The output shaft of a small reducer carries a pinion, and its free end needs a bearing in the frame's side plate. Z is 0 at the plate's inner face.

- Shaft end: steel, 2.47 mm, from z -0.3 to 3; the turning pinion ends at z -0.3.
- Plate: aluminium, 3 mm thick, with a 4 mm hole.
- The reducer is located by another plate, so the shaft may stand slightly off the hole's centre. It must not be forced sideways.
- Load: about 95 N in the hardest grip, 150 N in overload, at up to 450 rpm in short bursts.
- It is fitted from outside, after the plate is closed.

600 are needed a year.

A bush pressed into the hole would pull the shaft over to the hole's centre and load the reducer's own bearing. So I make this one 3.7 mm outside, 0.15 mm clear all round. It slips over the shaft, finds its place there and is bonded to the plate.

A head 4.8 mm across and 0.3 mm thick stops it at the outer face and covers the gap. The inner end is flush with the plate, 0.3 mm from the pinion.

The bore is 2.5 mm, and about 2.5 mm of its length bears: 95 / (2.5 x 2.5) = 15 MPa. Nickel silver, a copper alloy, runs on the steel shaft at that pressure if the bore is given a stiff grease; dry, it would gall. The part is turned complete from bar.

The part in OpenSCAD (millimetres):

```openscad
// Nose bush.

$fn = 96;

JOURNAL_D = 2.5;
PLATE_T = 3;
NOSE_BUSH_D = 3.7;
NOSE_HEAD = [4.8, 0.3];  // diameter, thickness

r = NOSE_BUSH_D / 2;
bore = JOURNAL_D / 2;
head = NOSE_HEAD[0] / 2;
top = PLATE_T + NOSE_HEAD[1];

rotate_extrude()
    polygon([
        [bore + 0.2, 0],
        [r - 0.2, 0],
        [r, 0.2],
        [r, PLATE_T],
        [head, PLATE_T],
        [head, top - 0.1],
        [head - 0.1, top],
        [bore + 0.2, top],
        [bore, top - 0.2],
        [bore, 0.2]
    ]);
```
